Two wheels of a crawler pod are linked by a train of spur gears. This gear sits on each of the two axles.

- It meshes with an idler of 26 teeth, module 1, 20° pressure angle, at 33 mm between centres.
- The axle is 12 mm, with a 4 × 4 × 8 mm parallel key that stands 1.5 mm proud.
- Endways there are 8 mm between the inner rings of two bearings. On the rear axle those rings are 14.9 and 15.8 mm outside. On the front axle the first has a bore of 20 mm instead, and the gear's face must press it through a loose washer, 16 mm bore, 22 mm outside and 1 mm thick.
- Torque reaches 11 N m at 68 rpm, in both directions.
- The gears run in grease in a closed case.

Volume: 600 a year.

The centre distance fixes the teeth: 2 × 33 − 26 = 40. What remains is width, hub and steel.

The tooth force is 11,000 / 20 = 550 N. Six millimetres of width give a root stress of 550 / (6 × 1 × 0.39) = 235 MPa. That is too near the limit of plain stainless, so I take 42CrMo4, hardened.

The teeth take the middle 6 mm of the 8 mm gap. A hub of 14.8 mm stands out 1 mm on each side; where it meets a bearing, it touches the inner ring alone. The loose washer fits round the hub and bears on the gear's face, so one gear serves both axles.

The teeth are thinned by 0.08 mm for backlash, because the centre distances come from bored holes.

The blank is turned from bar, broached for the key and hobbed. After hardening the bore is ground, to bring it back to size. It is blackened.

CAD program (FreeCAD, mm):

```python
"""Axle gear."""

import math
import FreeCAD as App
import Part
from FreeCAD import Vector

LEAD_IN = 0.3
AXLE_D, KEY = 12, 4  # keys and keyways to DIN 6885
MODULE = 1
AXLE_TEETH = 40
GEAR_T = 6
BACKLASH = 0.08


def polar(radius, angle, z):
    return Vector(radius * math.cos(math.radians(angle)), radius * math.sin(math.radians(angle)), z)


def spline(points):
    curve = Part.BSplineCurve()
    curve.interpolate(points)
    return curve.toShape()


def gear_sketch(teeth, at):
    """Involute spur teeth of 20 degrees, one of them on +x."""
    pitch = MODULE * teeth / 2
    base, root, tip = pitch * math.cos(math.radians(20)), pitch - 1.25 * MODULE, pitch + MODULE

    def half_angle(r):
        roll, mesh = math.acos(min(base / r, 1)), math.radians(20)
        return math.degrees((math.pi * MODULE / 2 - BACKLASH) / (2 * pitch) + math.tan(mesh) - mesh - math.tan(roll) + roll)

    radii = [root + (tip - root) * k / 5 for k in range(6)]
    edges = []
    for k in range(teeth):
        mid, step = 360 * k / teeth, 360 / teeth
        rising, falling = ([polar(r, mid + way * half_angle(r), at) for r in radii] for way in (-1, 1))
        edges.append(spline(rising))
        edges.append(Part.Arc(rising[-1], polar(tip, mid, at), falling[-1]).toShape())
        edges.append(spline(falling[::-1]))
        edges.append(Part.Arc(falling[0], polar(root, mid + step / 2, at), polar(root, mid + step - half_angle(root), at)).toShape())
    return Part.Face(Part.Wire(edges))


KEYWAY_TOP = AXLE_D / 2 + 1.8

length = GEAR_T + 2
gear = gear_sketch(AXLE_TEETH, 1).extrude(Vector(0, 0, GEAR_T))
boss = Part.makeCylinder(14.8 / 2, length)

# a through bore; both ends are chamfered
bore_r = AXLE_D / 2
profile = Part.makePolygon([
    Vector(0, 0, 0),
    Vector(bore_r + LEAD_IN, 0, 0),
    Vector(bore_r, 0, LEAD_IN),
    Vector(bore_r, 0, length - LEAD_IN),
    Vector(bore_r + LEAD_IN, 0, length),
    Vector(0, 0, length),
    Vector(0, 0, 0),
])
bore = Part.Face(profile).revolve(Vector(0, 0, 0), Vector(0, 0, 1), 360)
keyway = Part.makeBox(KEYWAY_TOP, KEY, length, Vector(0, -KEY / 2, 0))

result = gear.fuse(boss).cut(bore).cut(keyway)
Part.show(result)
```
